Crumbs and fingers must be kept off the lifting screw of a bench force tester by a fixed cover on the front of its 512 mm column, while the carriage runs both behind and around it. From the screw's axis, at the column's foot: two end blocks offer flat seats 17.5 mm ahead, with M4 threads at x = ±17 mm, 12 and 506 mm up. The blocks' front corners fall back from x = 21 at 17.5 ahead, through 29 at 13 ahead, to 33 at 4 ahead. The moving slider has a middle boss 40 mm wide that reaches 16 mm ahead, a bridge whose front is 8 mm ahead, and wings with inner faces at x = ±35. The wings carry a plate whose back is 22 mm ahead; slider and plate stay between 33 and 479 mm up. The column's side walls, from x = ±33.5 outward, end level with the axis, and the bridge's back passes 1.5 mm ahead of them. A cap and a pedestal close the column's ends. There is no load but a hand's touch; 100 a year.

The cover has to be one constant section over the whole column, threaded between moving faces, so an extruded 6063 profile suits it: sawn, drilled and anodised.

The wall is 2.5 mm. Its back lies on the seats at 17.5 mm, 1.5 mm clear of the boss, and its front at 20 mm leaves 2 mm to the carriage's plate. It is 67 mm wide, 1.5 mm inside each wing, and its side edges end 8.7 mm ahead of the axis, 0.7 mm short of the bridge. Sloped shoulders from a 45 mm flat follow the end blocks' corners, and the turned-back sides stiffen the long span between the screws.

The length is 511.4 mm, 0.3 mm short at each end, so cap and pedestal seat on the column and not on the cover. Four 4.5 mm holes take M4 button-head screws. Their heads stand 2.2 mm proud, more than the 2 mm to the carriage's plate, but the plate stops at least 17 mm short of them. The die leaves two shallow V lines at x = ±17 mm, which guide the drill.

The side edges run so far back to keep fingers out at the sides, where a slot stays open for the bridge between each edge and the column's wall, with the 12 mm screw's surface 27.5 mm behind it. Edges that end 9.5 mm ahead of the axis would leave it 9.5 mm wide; ISO 13857 asks for 80 mm behind a slot that wide, but only 20 mm behind one of up to 8 mm. The edges' inner corners are bevelled by 1 mm to clear the end blocks. The cover can't narrow the slot enough alone: with the walls level with the axis, as they still are, it is 8.7 mm wide, and fingers aren't kept out. So the column's designer is asked, before the dies are cut, to bring the walls 1.1 mm forward, milled to that in one clamping with the seats of the carriage's rails, and the cap's designer to bring its edge forward with them. The slot is then 7.6 mm, or 7.9 mm at most with 0.2 mm allowed for the extruded edge and 0.1 mm for the milling, and the 6.5 mm thick bridge keeps 0.7 mm in front and 0.4 mm behind. A bowed cover could open the slot further, so an 8 mm pin, tried along each side at assembly, mustn't enter. A fingertip in the slot can still be caught by the bridge, so a pinch warning is stuck on each sloped shoulder.

The model, in build123d:

```python
"""Front cover. Origin: the screw's axis at the column's foot; ahead is -Y."""

import math
from build123d import *

UP = (0, 0, 1)
RIGHT = (1, 0, 0)
FRONT = (0, -1, 0)
BACK = (0, 1, 0)
HANGING = (Align.CENTER, Align.CENTER, Align.MAX)


def pair(a, b):
    return [(-a, b), (a, b)]


CLEARANCE = {2.5: 2.9, 3: 3.4, 4: 4.5, 5: 5.5, 6: 6.6}
BODY_L = 512
PROFILE_R = 0.5
COVER_W, COVER_FLAT, COVER_Y, COVER_SHOULDER, COVER_EDGE, COVER_T, COVER_GAP = 67, 45, -20, -14, -8.7, 2.5, 0.3
COVER_BEVEL = 1  # the side edges' inner corners clear the end blocks
COVER_SCREW_X, COVER_SCREW_LOW, COVER_SCREW_HIGH, COVER_LINE = 17, 12, 6, (0.8, 0.15)
COVER_SCREWS = pair(COVER_SCREW_X, COVER_SCREW_LOW) + pair(COVER_SCREW_X, BODY_L - COVER_SCREW_HIGH)


def on_y(y, pattern):
    return [(x, y, z) for x, z in pattern]


def facing(way, points, origin=(0, 0, 0)):
    """A place at each point whose z axis points that way."""
    return [Plane(Vector(p) + Vector(origin), x_dir=BACK if way[0] else RIGHT, z_dir=way).location for p in points]


def mirrored(half):
    return [*half, *((-x, y) for x, y in reversed(half))]


def bored(d, depth, lead_in=0):
    Cylinder(d / 2, depth, align=HANGING, mode=Mode.SUBTRACT)
    if lead_in:
        Cone(d / 2, d / 2 + lead_in, lead_in, align=HANGING, mode=Mode.SUBTRACT)


def cover_section():
    outer = [(COVER_FLAT / 2, COVER_Y), (COVER_W / 2, COVER_SHOULDER), (COVER_W / 2, COVER_EDGE)]
    slope = math.atan2(COVER_SHOULDER - COVER_Y, (COVER_W - COVER_FLAT) / 2)
    inner = [(COVER_W / 2 - COVER_T + COVER_BEVEL, COVER_EDGE), (COVER_W / 2 - COVER_T, COVER_EDGE - COVER_BEVEL), (COVER_W / 2 - COVER_T, COVER_SHOULDER + COVER_T * math.tan(math.pi / 4 - slope / 2)), (COVER_FLAT / 2 - COVER_T * math.tan(slope / 2), COVER_Y + COVER_T)]
    with BuildSketch() as section:
        Polygon(*mirrored(outer + inner), align=None)
        fillet(section.vertices(), PROFILE_R)
        with Locations(pair(COVER_SCREW_X, COVER_Y)):
            Polygon((-COVER_LINE[0], 0), (COVER_LINE[0], 0), (0, COVER_LINE[1]), align=None, mode=Mode.SUBTRACT)  # the die's drill lines
    return section.sketch


with BuildPart() as cover:
    extrude(Plane.XY.offset(COVER_GAP) * cover_section(), BODY_L - 2 * COVER_GAP, dir=UP)
    with Locations(facing(FRONT, on_y(COVER_Y, COVER_SCREWS))):
        bored(CLEARANCE[4], COVER_T)

result = cover.part
```
